In a vacuum ball screw stage, a pair of bearings sits in the housing's bore and must be held there without shims. The same piece is the carriage's home stop. Distances are from the housing's end face and the screw's axis.
- Bearing outer ring: 22 outside, 18.8 inside at its face, which lies 3 mm inside the bore, give or take the pair's width tolerance.
- Housing: four M3 threads on 30 wide x 15 high.
- A 12 mm screw turns through the middle.
- The carriage's foot, 44 wide, spans 11.5 to 13.5 mm below the axis and must stop 7 mm out from the face.
- Guide blocks pass 13.5 mm below the axis, the carriage's table 13.5 mm above it.
- Load: 850 N from the screw or the carriage.
- Quantity: 200 a year.

To hold the rings whatever their width, only the spigot may touch. It is 3.6 mm long for a 3 mm depth, so the flange stands 0.6 mm off the housing and the four M3 screws always pull on the bearings. The stop's 850 N, 12 mm off the axis, puts about 280 N on each upper screw, 56 MPa.

The spigot is 21.95 in diameter and the bore 17, so it covers the outer ring's face and clears the turning screw by 2.5 mm all round. The flange is 38 x 25 x 6.4 mm, which with the gap puts the stop face 7 mm out.

Its lower edge is 12.5 mm below the axis: 1 mm above the blocks and 1 mm into the foot's height. After the 0.3 chamfer 0.7 mm bears, about 37 MPa at 850 N. I accept that narrow strip to clear the blocks. It is milled from 420 stainless, with spigot, face and bore cut together.

The part in OpenSCAD (millimetres):

```openscad
// Bearing retainer. Z is the screw's axis, from the flange's underside.

$fn = 96;
eps = 0.01;

CLEAR_M3 = 3.4;
EDGE = 0.3; // chamfer on edges that a hand meets
HOUSING_L = 58;
FIXED_BEARING = [8, 22, 7, 3.97, 8]; // 708A angular contact
BEARING_SEAT_L = 17;
BEARING_X = HOUSING_L - BEARING_SEAT_L;
PAIR_L = 2 * FIXED_BEARING[2];
RETAINER_W = 38;
RETAINER_H = 25;
RETAINER_T = 6.4;
RETAINER_R = 2.5;
RETAINER_BORE = 17;
RETAINER_HOLES = [30, 15];
M3_CBORE = 6;
M3_CBORE_DEPTH = 3.3;
RETAINER_GAP = 0.6; // under the flange, so that the spigot clamps the outer rings whatever their width
RETAINER_X = HOUSING_L + RETAINER_GAP;
SPIGOT_D = FIXED_BEARING[1] - 0.05;
SPIGOT_L = RETAINER_X - BEARING_X - PAIR_L;

function corners(a, b) = [for (p = [[-1, -1], [1, -1], [1, 1], [-1, 1]]) [p[0] * a / 2, p[1] * b / 2]];

RETAINER_POINTS = corners(RETAINER_HOLES[0], RETAINER_HOLES[1]);

// Rounded plate, chamfered around its top
module flange() {
    hull()
        for (p = corners(RETAINER_W - 2 * RETAINER_R, RETAINER_H - 2 * RETAINER_R))
            translate(p) {
                cylinder(r = RETAINER_R, h = RETAINER_T - EDGE);
                cylinder(r = RETAINER_R - EDGE, h = RETAINER_T);
            }
}

// Chamfered at its free end, and sunk into the flange
module spigot() {
    r = SPIGOT_D / 2;
    rotate_extrude()
        polygon([
            [0, -SPIGOT_L],
            [r - EDGE, -SPIGOT_L],
            [r, -SPIGOT_L + EDGE],
            [r, 1],
            [0, 1]
        ]);
}

// Through bore, chamfered at both ends
module bore() {
    r = RETAINER_BORE / 2;
    rotate_extrude()
        polygon([
            [0, -SPIGOT_L - eps],
            [r + EDGE + eps, -SPIGOT_L - eps],
            [r, -SPIGOT_L + EDGE],
            [r, RETAINER_T - EDGE],
            [r + EDGE + eps, RETAINER_T + eps],
            [0, RETAINER_T + eps]
        ]);
}

module screw_hole() {
    translate([0, 0, -eps])
        cylinder(d = CLEAR_M3, h = RETAINER_T + 2 * eps);
    translate([0, 0, RETAINER_T - M3_CBORE_DEPTH])
        cylinder(d = M3_CBORE, h = M3_CBORE_DEPTH + eps);
}

module retainer() {
    difference() {
        union() {
            flange();
            spigot();
        }
        bore();
        for (p = RETAINER_POINTS)
            translate(p)
                screw_hole();
    }
}

retainer();
```
